Four of these form the outer ends of a glass lifter's frame. Each carries one end of a suction pad's bracket, and receives an extension arm when a larger pane is lifted.

Distances are from the inner end, which is welded to a flat steel cap 44.45 mm high.
- Extension arm: a 38 mm square spigot, pushed in from the outer end and held by an 11.95 mm pin that stands vertically at 259 mm.
- Pad bracket: welded on, centred at 166 mm.
- Equipment tray: fixed to the side that faces the frame's middle, by M5 screws at 38 and 98 mm. There is no access to the inside of the part.
- Load: 120 N m of bending at the inner end. The arm's own load is not fixed yet, so leave a reserve.
- The welded frame goes through a zinc bath, which must run out again.
- Needed: 1200 a year.

The spigot asks for a square socket, and a structural tube is that already. I saw S355 tube of 44.45 mm with 2.8 mm wall to 282 mm. Its bore is 38.85 mm, so the spigot slides with 0.85 mm of play, and its outside matches the cap.

The pin hole is 12.3 mm and goes through both walls at 259 mm. It leaves 17 mm of steel to the open end.

Nobody can hold a nut inside, so the inner side has two 7 mm holes, at 38 and 98 mm, for blind rivet nuts M5. These are set after plating, and stand in the bore, so the spigot must end short of them. A 10 mm hole in the same side, 12 mm from the closed end, drains the zinc bath where it would otherwise stand.

That drain is also the weakest section. With it the tube bends at about 25 MPa, which leaves a large reserve for the extension arm.

CAD program (CadQuery, mm):

```python
"""Rail."""

import cadquery as cq

RAIL, RAIL_WALL, RAIL_R = 44.45, 2.8, 3.2  # the bore takes an extension's 38 mm spigot
RAIL_END = 457
TANK_END = 175
PIN_X = 434
PIN_HOLE = 12.3
VENT_AT, VENT_D = 12, 10  # drain for the zinc bath
RIVET_NUT = (7, 10, 1, 9.5)
TRAY_X = 243
TRAY_SCREW_X = (TRAY_X - 30, TRAY_X + 30)


def box_tube(w, h, wall, r, length):
    bore = (
        cq.Workplane("XY")
        .rect(w - 2 * wall, h - 2 * wall)
        .extrude(length)
        .edges("|Z")
        .fillet(r - wall)
    )
    return cq.Workplane("XY").rect(w, h).extrude(length).edges("|Z").fillet(r).cut(bore)


result = (
    box_tube(RAIL, RAIL, RAIL_WALL, RAIL_R, RAIL_END - TANK_END)
    .copyWorkplane(cq.Workplane("XZ", origin=(0, -RAIL / 2, 0)))
    .pushPoints([(0, PIN_X - TANK_END)])
    .hole(PIN_HOLE)
    .pushPoints([(0, x - TANK_END) for x in TRAY_SCREW_X])
    .hole(RIVET_NUT[0], 2 * RAIL_WALL)
    .pushPoints([(0, VENT_AT)])
    .hole(VENT_D, 2 * RAIL_WALL)
)
```
